Inside a bellows, a shaft carries a wafer lift's pin head, or a 9 kg pedestal, into a plasma chamber. It also closes the bellows' air end. Positions are from the chamber end, in mm.

- Pin head: bore 22, 2 deep; M5 screw on the axis, drilled through to vent its thread; slot for a 3 mm dowel 7.5 off it.
- Bellows: 50 outside, 29 inside, 0.13 strip, welded on at 170. Its far side is in air.
- Drive arm: flat seat at 177.5, in a bore 50 across and 2.5 deep; M6 screw on the axis; a 4 mm dowel 17 off it, on the same side as the pin head's slot, stands 3.5 out.
- The shaft passes a fixed ring of 23.2 bore without touching. Guide and seats may put it 0.54 aside there. The gap should be small, to keep dust out.
- Thrust 260 N, or 700 N in a jam; 100 stroke.
- Vacuum of 0.001 mbar, oxygen plasma, no trapped air; leakage below 1e-8 standard cc/s.
- Neither screw's torque may reach the bellows.
- 200 a year.

Stem and head are turned from one bar, so no joint lies between air and vacuum except the bellows' weld. The threads are blind from each end, with over 140 mm of solid metal between them. 304L suits the weld and the plasma. It is electropolished before the bellows goes on, whose folds would hold the acid.

The stem is 21.96 mm, to fit the pin head's bore. In the 23.2 mm ring that leaves 0.62 mm all round, against 0.54 mm of error. It is stiff for its length: 10 N sideways at the end bends it 10 × 170³/(3 × 193,000 × 11,400) = 0.007 mm.

The head is 49.92 mm across and is faced square to the stem, since it sets the shaft's direction. Its weld lip is 0.4 mm thick, with a 2 mm groove behind, to melt evenly with the strip.

A slot in the head and a dowel at the other end take the screws' torque. A 1.5 mm side hole vents the dowel's seat.

The model, in build123d:

```python
"""Lift shaft. Its head closes the bellows, and no hole passes from air to vacuum. The drive arm alone guides it.

A dowel at each end sets the pins' angle and keeps the screws' torque off the bellows."""

from build123d import *

PITCH = {2.5: 0.45, 3: 0.5, 4: 0.7, 5: 0.8, 6: 1}
TAP_DRILL = {2.5: 2.05, 3: 2.5, 4: 3.3, 5: 4.2, 6: 5}
DEEP_M5 = (5, 14)
SHAFT_M6 = (6, 14)
DOWEL_TRAVEL = 1
DOWEL_SLIP = (4.02, 8)
DRILL_POINT = 0.3  # of the diameter
PILOT_PLAY = 0.04  # of a spigot or stud that locates
EDGE_BREAK = 0.4
BRACKET_Z = 275
OVERRUN = 2
BUMPER_CRUSH = 0.5
ARM_TOP = BRACKET_Z - BUMPER_CRUSH - OVERRUN
ARM_WEB = 10
PIN_L = 75
PIN_SEAT = 9
PIN_TIP_Z = 10
SPIDER_T = 11
SPIDER_SEAT_D = 22
SPIDER_SEAT_H = 2
VENT_D = 1.5
SPIDER_Z = PIN_TIP_Z + PIN_L - PIN_SEAT
BELLOWS_OD = 50
WELD_RELIEF = 2
WELD_LIP = 0.4
HEAD_D = BELLOWS_OD - 0.08
HEAD_T = 7.5
HEAD_KEY_Y = 17
HEAD_SLOT_H = 4
HEAD_TOP = ARM_TOP - ARM_WEB
SHAFT_D, SHAFT_ROOT_R, SHAFT_Z = SPIDER_SEAT_D - PILOT_PLAY, 2, SPIDER_Z + SPIDER_T - SPIDER_SEAT_H
SHAFT_L = HEAD_TOP - SHAFT_Z
HEAD_DOWEL_Y = 7.5
HEAD_DOWEL_PRESS = (2.98, 6)
UP = (0, 0, 1)
DOWN = (0, 0, -1)
BACK = (0, 1, 0)
FRONT = (0, -1, 0)
ON_BASE = (Align.CENTER, Align.CENTER, Align.MIN)


def shifted(spots, way, by=1):
    return [Vector(spot) + Vector(way) * by for spot in spots]


def facing(spots, way, rise=0):
    """A place at each point, raised along way, with its z axis that way."""
    return [Plane(spot, z_dir=way).location for spot in shifted(spots, way, rise)]


def drill(spots, way, d, depth):
    with Locations(*facing(spots, way)):
        Cylinder(d / 2, depth, align=ON_BASE, mode=Mode.SUBTRACT)


def pointed_hole(spots, way, d, depth):
    """Blind holes that end in the drill's point."""
    drill(spots, way, d, depth)
    with Locations(*facing(spots, way, depth)):
        Cone(d / 2, 0, DRILL_POINT * d, align=ON_BASE, mode=Mode.SUBTRACT)


def tap(spots, way, d, depth):
    """Blind threads, drilled three pitches deeper."""
    drill(spots, way, d, depth)
    drill(spots, way, TAP_DRILL[d], depth + 3 * PITCH[d])


def dowel_slot(spot, way, along, width=DOWEL_SLIP[0], travel=DOWEL_TRAVEL):
    """A dowel's seat that leaves it free one way."""
    with BuildSketch(Plane(spot, x_dir=along, z_dir=way)) as slot:
        SlotCenterToCenter(travel, width)
    return slot.sketch


def rims(piece, *circles):
    """A turned piece's edges, each named by (diameter, z)."""
    rounds = piece.edges().filter_by(GeomType.CIRCLE)
    return [min(rounds, key=lambda e: abs(e.radius - d / 2) + (e.arc_center - Vector(0, 0, z)).length) for d, z in circles]


def half_section(points):
    """A turned piece's outline, as (radius, z)."""
    with BuildSketch(Plane.XZ) as outline:
        with BuildLine():
            Polyline(*points, close=True)
        make_face()
    return outline.sketch


HEAD_DOWEL, SHAFT_VENT = Vector(0, HEAD_DOWEL_Y, 0), Vector(0, SHAFT_D / 2, HEAD_DOWEL_PRESS[1])
HEAD_SLOT = ((0, HEAD_KEY_Y, SHAFT_L), DOWN, BACK)

lip, neck = SHAFT_L - HEAD_T, BELLOWS_OD / 2 - WELD_RELIEF
relief = lip + WELD_LIP
with BuildPart() as shaft:
    revolve(half_section([(0, 0), (SHAFT_D / 2, 0), (SHAFT_D / 2, lip), (HEAD_D / 2, lip), (HEAD_D / 2, relief), (neck, relief),
                          (neck, relief + WELD_RELIEF), (HEAD_D / 2, relief + WELD_RELIEF), (HEAD_D / 2, SHAFT_L), (0, SHAFT_L)]), Axis.Z)
    chamfer(rims(shaft, (SHAFT_D, 0), (HEAD_D, SHAFT_L)), EDGE_BREAK)
    fillet(rims(shaft, (SHAFT_D, lip)), SHAFT_ROOT_R)
    tap([(0, 0, 0)], UP, *DEEP_M5)
    tap([(0, 0, SHAFT_L)], DOWN, *SHAFT_M6)
    extrude(dowel_slot(*HEAD_SLOT), amount=HEAD_SLOT_H, mode=Mode.SUBTRACT)
    pointed_hole([HEAD_DOWEL], UP, *HEAD_DOWEL_PRESS)
    drill([SHAFT_VENT], FRONT, VENT_D, SHAFT_D / 2 - HEAD_DOWEL_Y)  # vents the dowel's hole

result = shaft.part
```
